We need a spacer that holds a drone's payload plate 40 mm below its hub; sixteen go into each aircraft, 960 a year.

At the top an M4 stud comes down out of the hub and reaches 10 mm into the post, which also serves as the stud's nut and clamps a 2 mm plate. At the bottom an M4 screw comes up through the payload plate and reaches up to 9.5 mm in. The post is tightened before the payload plate goes on, with hinge parts and wiring close above.

Half of the posts also carry a landing leg. A hard landing pulls on one with 1.6 kN and pushes on another with 2.0 kN, along the axis. Use is outdoors, in dry weather.

A plain round post, turned from 6061-T6 bar, suits a part that is loaded along its axis and made by the hundred. It is 11 mm in diameter and 40 mm long, with an M4 thread 11 mm deep in each end. That takes the 10 mm of stud with a millimetre to spare, and leaves solid metal between the two core holes.

As it is also a nut, it needs a grip. Two flats, 9 mm across and 6 mm high, are milled at the lower end, which is still open to a spanner when the post is tightened. They leave 2.5 mm of wall beside the thread.

That is the weakest section, at about 74 mm². The 2.0 kN push makes 27 MPa there, so one post serves all sixteen places. The ends are chamfered by 0.4 mm, so that they seat flat on the plates.

The part in CadQuery (millimetres):

```python
"""Payload post. It is the nut on the hub's stud, and has flats for a spanner at its lower end, z = 0."""

import cadquery as cq

M_PITCH = {2: 0.4, 2.5: 0.45, 3: 0.5, 4: 0.7, 5: 0.8, 6: 1}
POST_D, POST_L, POST_FLATS, POST_THREAD = 11, 40, (9, 6), 11


def tapped(body, face, d, depth):
    """Blind threads, with three pitches of core hole beyond them."""
    body = body.faces(face).workplane(origin=(0, 0, 0)).hole(d, depth)
    return body.faces(face).workplane(origin=(0, 0, 0)).hole(d - M_PITCH[d], depth + 3 * M_PITCH[d])


post = cq.Workplane("XY").circle(POST_D / 2).extrude(POST_L).faces("<Z or >Z").edges().chamfer(0.4)
post = tapped(post, "<Z", 4, POST_THREAD)
post = tapped(post, ">Z", 4, POST_THREAD)

flats = (
    cq.Workplane("XY")
    .pushPoints([(0, side * (POST_FLATS[0] / 2 + 1)) for side in (1, -1)])
    .rect(POST_D, 2)
    .extrude(POST_FLATS[1])
)

result = post.cut(flats)
```
